- Purpose: lead swept dirt from the floor up onto a sweeping robot's steel plate, at 0.3 m/s, over concrete with joints that stand up to 5 mm proud.
- Datum: the floor below the plate's front edge, on the centre line; distances ahead are toward travel.
- Plate: 2 thick, 114 wide at this edge, top 24 above the floor, rising rearward at 6°.
- Fixing: two M4 nuts in the plate, 12 behind its edge and 28 either side of the middle. A steel strip, 80 wide, 18 from front to rear and 2 thick, clamps from below, held off the plate by two spacers, 7 across and 3.4 long.
- Brush bristles sweep across it from both sides.
- Free room: 160 ahead, 130 wide.
- Wear from grit; dry floors.
- Yearly need: 100.

A thin edge picks up dust but catches on joints, so the part needs an edge and something to lift it. Natural rubber bends and resists grit. A two-plate mould gives the changing thickness that sheet can't.

The ramp starts 105 mm ahead of the plate with a 0.5 mm edge, 90 mm wide, and thickens behind it. At the top it steps down by the plate's 2 mm, so dirt meets no ledge, and its 4 mm tail runs under the plate. The spacers are 3.4 mm long, so the clamp squeezes the tail by 15% and no more. The 6.7 mm holes grip the spacers during fitting.

A runner 12 mm wide stands on each side. Its sole begins 10 mm ahead of the edge, and its nose rises 11 mm at 25°. It climbs a joint first and lifts the edge with it. Three V-notches in each runner's top let it bend upward.

CAD program (CadQuery, mm):

```python
"""Lip. A straight feather edge between two runners, which climb a floor joint and lift the edge over it.

The brief's datum lies at x = -280, y = 0, z = 0; travel is toward -x.
"""

import math
import cadquery as cq

SIDES = (-1, 1)  # left, right
SHEET_T = 2
PLATE_T = 3
MOUTH_X = -95
BRUSH_TILT = 6
SKIRT_SPACER, LIP_SPACER = (5.3, 10, 2.5), (4.3, 7, 3.4)  # bore, outside, length: the screws clamp steel, and squeeze the lip's rubber by 15%
SPACER_GRIP = 0.3  # the rubber's holes are so much smaller, and keep the spacers while the pick-up is fitted
PAN_X = -280
PAN_NECK = 57
PAN_Z = 43
PAN_REAR = MOUTH_X - PLATE_T - SKIRT_SPACER[2]
LIP_X = -385
LIP_T = 4
LIP_EDGE = 0.5
LIP_TAIL = 24
LIP_SCREW = (12, 28)
LIP_Z = 0.1
RUNNER_W, RUNNER_H, RUNNER_LEAD, RUNNER_A, RUNNER_NOTCHES, RUNNER_NOTCH = 12, 12, 10, 25, (7, 20, 33), 4  # their soles begin ahead of the lip's edge


def pan_z(x):
    return PAN_Z + (x - PAN_REAR) * math.tan(math.radians(BRUSH_TILT))


LIP_SCREWS = [(LIP_SCREW[0], s * LIP_SCREW[1]) for s in SIDES]


def lip_line():
    """The lip's upper face from its edge on the floor to the end of its tail under the plate."""
    return [(LIP_X, LIP_Z + LIP_EDGE), (PAN_X, pan_z(PAN_X)), (PAN_X + SHEET_T * math.sin(math.radians(BRUSH_TILT)), pan_z(PAN_X) - SHEET_T), (PAN_X + LIP_TAIL, pan_z(PAN_X + LIP_TAIL) - SHEET_T)]


def runner_nose():
    """The front of a runner's sole, and the tip of its nose."""
    sole, rise = LIP_X - RUNNER_LEAD, RUNNER_H - 1
    return (sole, LIP_Z), (sole - rise / math.tan(math.radians(RUNNER_A)), LIP_Z + rise)


edge, crest, seat, tail = lip_line()
sole, tip = runner_nose()
lip = (
    cq.Workplane("XZ")
    .polyline([(LIP_X, LIP_Z), edge, crest, seat, tail, (tail[0], tail[1] - LIP_T), (seat[0] - 6, seat[1] - LIP_T - 0.6), (LIP_X + 3 * LIP_T, LIP_Z)])
    .close()
    .extrude(PAN_NECK - RUNNER_W, both=True)
)

notches = []  # the notches let the runners bend up
for x in RUNNER_NOTCHES:
    x += LIP_X
    notches += [(x - RUNNER_NOTCH, RUNNER_H), (x, RUNNER_H - RUNNER_NOTCH), (x + RUNNER_NOTCH, RUNNER_H)]
for s in SIDES:
    runner = (
        cq.Workplane("XZ", origin=(0, s * (PAN_NECK - RUNNER_W / 2), 0))
        .polyline([sole, tip, (tip[0], RUNNER_H), *notches, (LIP_X + RUNNER_NOTCHES[-1] + 2 * RUNNER_NOTCH, RUNNER_H), crest, seat, tail, (tail[0], RUNNER_H + 2), (LIP_X + 60, LIP_Z)])
        .close()
        .extrude(RUNNER_W / 2, both=True)
    )
    lip = lip.union(runner)

tilt = math.radians(BRUSH_TILT)
pan = cq.Plane(origin=(PAN_X, 0, pan_z(PAN_X)), xDir=(math.cos(tilt), 0, math.sin(tilt)), normal=(-math.sin(tilt), 0, math.cos(tilt)))
lip = lip.cut(cq.Workplane(pan).pushPoints(LIP_SCREWS).circle((LIP_SPACER[1] - SPACER_GRIP) / 2).extrude(-10))

result = lip
```
